- Keeps an adjusting needle from being screwed out of an aluminium housing under air pressure.
- Datum: the housing's top face, depths downward.
- Housing: 8 mm hole, 3.2 mm deep, with a groove 8.8 mm across from 1.0 to 1.8 mm.
- Needle: 5.2 mm head passes through and turns freely. Its 6.35 mm shoulder strikes the underside at 3.2 mm depth.
- A 3 mm hexagon key must find the needle from above.
- Load: a user who keeps turning with 1 N m lifts the needle with about 1 kN.
- Nothing may stand above the top face.
- Fitted once, after the needle; it never comes out again.
- Yearly need: 12,000.

A press fit alone is a poor answer to 1 kN of lift, so the ring locks into the groove. It is turned from brass C260, which is ductile enough to be spread cold. It is pressed in with 0.05 mm of interference, guided by a 0.3 mm chamfer. A cone punch then flares its thin upper rim out to 8.8 mm.

The flared rim is 0.8 mm high where it leaves the 8 mm body. Its shear area is 3.14 x 8 x 0.8 = 20 mm², so 1 kN gives 50 MPa.

The ring is 2.2 mm long and ends 1 mm below the face. The 5.4 mm hole clears the needle's head by 0.1 mm a side and leaves the 6.35 mm shoulder a ledge to strike. The mouth is turned to about 7.1 mm at 90 degrees. That thins the rim for flaring, yet leaves the 6 mm³ or so of brass that the punch pushes into the groove. The punch opens the mouth to the 7.7 mm drawn, which leads the key in.

The part in build123d (millimetres):

```python
"""Needle retainer. As it is set: pressed in over the needle, and its rim flared into the housing's groove by a cone punch.

z = 0 is the ring's underside, 3.2 mm below the housing's top face, and +z points up toward that face.
"""

from build123d import *

RETAINER_D = 8
RETAINER_BORE = 5.4
RETAINER_MOUTH = 7.7
RETAINER_L, RETAINER_TIGHT, RETAINER_LEAD = 2.2, 0.05, 0.3
FLARE_D, FLARE_W = 8.8, 0.8  # groove in the housing that the retainer's rim is flared into
ON_BASE = (Align.CENTER, Align.CENTER, Align.MIN)


def section(points):
    """A half section in the XZ plane, through (x, z) points."""
    return Face(Wire.make_polygon([(x, 0, z) for x, z in points]))


with BuildPart() as retainer:
    Cylinder((RETAINER_D + RETAINER_TIGHT) / 2, RETAINER_L, align=ON_BASE)
    chamfer(retainer.faces().sort_by(Axis.Z)[0].edges(), RETAINER_LEAD)
    revolve(section([(RETAINER_D / 2, RETAINER_L - FLARE_W), (FLARE_D / 2, RETAINER_L - FLARE_W / 2), (FLARE_D / 2, RETAINER_L), (RETAINER_D / 2, RETAINER_L)]), Axis.Z)
    with Locations((0, 0, RETAINER_L)):
        CounterSinkHole(RETAINER_BORE / 2, RETAINER_MOUTH / 2, counter_sink_angle=90)

result = retainer.part
```
